A robotic thumb pinches objects against the fingers with 15 N, and needs a soft, grippy face on its aluminium body. Distances s are from the thumb's hinge axis along it; y runs from the palm side to the back.

- Seat in the body: flat facets through (s, y) = (45, -7), (61.5, 11.5), (73, 8.5), (89, -0.5), across the full width.
- A rib of the body, 7 mm wide on the centreline, stands on this seat. Its crest runs through (55, 5.5), (61, 2.5), (65, 1), (72, 1), (80, 5.8).
- The thumb is 22 mm wide at s 60, 17.6 at s 74.5 and ends at s 83.5. The pad must run flush into the body at its edges.
- The 15 N acts at s 74.5, square to the face, and may also drag sideways.
- Indoor use, handled often; make 500 a year.

Grip and softness call for silicone, pressed in a mould, which also gives the rounded fingertip in one piece.

The pad fills the whole space between the seat and the thumb's outline, from about s 53 to s 83. Beside the rib it is up to 12 mm thick, so it yields round an object's edge. Over the rib's crest the rubber is about 3 mm thick from s 61 to s 72, and thicker beyond. There the metal backs it up, and a hard pinch does not make the whole tip roll.

The rib fits into a 7 mm wide slot in the pad's back. Sideways drag then presses rubber against the rib's flanks, where a flat glue joint would have to take it in shear alone. The pad is bonded as well, because the slot does not stop it from lifting off. The outer skin carries on the body's curve, so no edge stands up to be peeled.

CAD program (CadQuery, mm):

```python
"""Thumb pad. The hinge axis is the x axis, and the thumb hangs down from it: s runs along -z."""

import math
import cadquery as cq

THUMB_ROWS = [(25, -11.7, 11.7, -0.5, 24.5, 2.3), (38, -11.6, 11.6, 0, 24, 2.3), (52, -11.2, 11.2, 1.8, 23.4, 2.3), (60, -11, 11, 0, 22.6, 2.3),
              (65, -10.5, 10.5, -1.8, 20.4, 2.3), (74.5, -8.8, 8.8, -2.5, 14.2, 2.3), (80.5, -6.4, 6.4, -0.5, 9.8, 2.3), (82.8, -3.8, 3.8, 1.9, 7.4, 2.2), (83.5, -1.2, 1.2, 3.9, 5.7, 2)]
THUMB_PAD_LINE = [(-7, -45), (11.5, -61.5), (8.5, -73), (-0.5, -89)]
THUMB_KEY, THUMB_KEY_W = [(13, -53), (5.5, -55), (2.5, -61), (1, -65), (1, -72), (5.8, -80), (13, -80)], 7


def section(s, x0, x1, y0, y1, power, mid, spans):
    """The outline across the thumb at s: x0 to x1 wide at height mid, y0 to y1 high, of fullness power."""
    x, half, edges = (x0 + x1) / 2, (x1 - x0) / 2, []
    for high in (y1 - mid, y0 - mid):
        fine = []
        for k in range(401):
            t = k * math.pi / 400
            rise = abs(math.sin(t)) ** (2 / power) if 0 < k < 400 else 0
            across = math.copysign(abs(math.cos(t)) ** (2 / power), math.cos(t))
            fine.append(cq.Vector(-x - half * across, mid + high * rise, -s))
        run = [0]
        for a, b in zip(fine, fine[1:]):
            run.append(run[-1] + (b - a).Length)
        points = [fine[0]]
        for k in range(1, spans):
            d = run[-1] * k / spans
            i = sum(r <= d for r in run) - 1
            points.append(fine[i] + (fine[i + 1] - fine[i]) * ((d - run[i]) / (run[i + 1] - run[i])))
        points.append(fine[-1])
        ways = [cq.Vector(0, math.copysign(run[-1] / spans, way * high), 0) for way in (1, -1)]
        edges.append(cq.Edge.makeSpline(points, tangents=ways, parameters=list(range(spans + 1)), scale=False))
    return cq.Wire.assembleEdges(edges)


def between(rows, steps, s):
    """The row at distance s, on curves that pass through the given rows and never overshoot them."""
    rates = [[(v - u) / h for u, v in zip(a, b)] for a, b, h in zip(rows, rows[1:], steps)]
    slopes = [rates[0], *([2 * p * q / (p + q) if p * q > 0 else 0 for p, q in zip(a, b)] for a, b in zip(rates, rates[1:])), rates[-1]]
    k = 0
    while k < len(steps) - 1 and s > steps[k]:
        s, k = s - steps[k], k + 1
    t, h = s / steps[k], steps[k]
    return [(1 + 2 * t) * (1 - t) ** 2 * a + t * (1 - t) ** 2 * h * p + t * t * (3 - 2 * t) * b + t * t * (t - 1) * h * q
            for a, b, p, q in zip(rows[k], rows[k + 1], slopes[k], slopes[k + 1])]


def body(rows, count=26, spans=10):
    """A smooth solid through rows."""
    flat = [(*r, (r[3] + r[4]) / 2) for r in rows]
    steps = [math.hypot(b[0] - a[0], max(abs(v - u) for u, v in zip(a[1:5], b[1:5]))) for a, b in zip(flat, flat[1:])]
    even = [between(flat, steps, i * sum(steps) / (count - 1)) for i in range(count)]
    return cq.Workplane(obj=cq.Solid.makeLoft([section(*row, spans) for row in even]))


def prism(points, width):
    """An outline of (y, z) points, drawn out to both sides of x = 0."""
    return cq.Workplane("YZ").polyline(points).close().extrude(width / 2, both=True)


def thumb_pad_room():
    """All that lies on the pad's side of its seat, less the rib that keys it."""
    line = THUMB_PAD_LINE
    room = prism([(line[0][0], 0), *line, (line[-1][0], -120), (-40, -120), (-40, 0)], 80)
    return room.cut(prism(THUMB_KEY, THUMB_KEY_W))


result = body(THUMB_ROWS, count=30).intersect(thumb_pad_room())
```
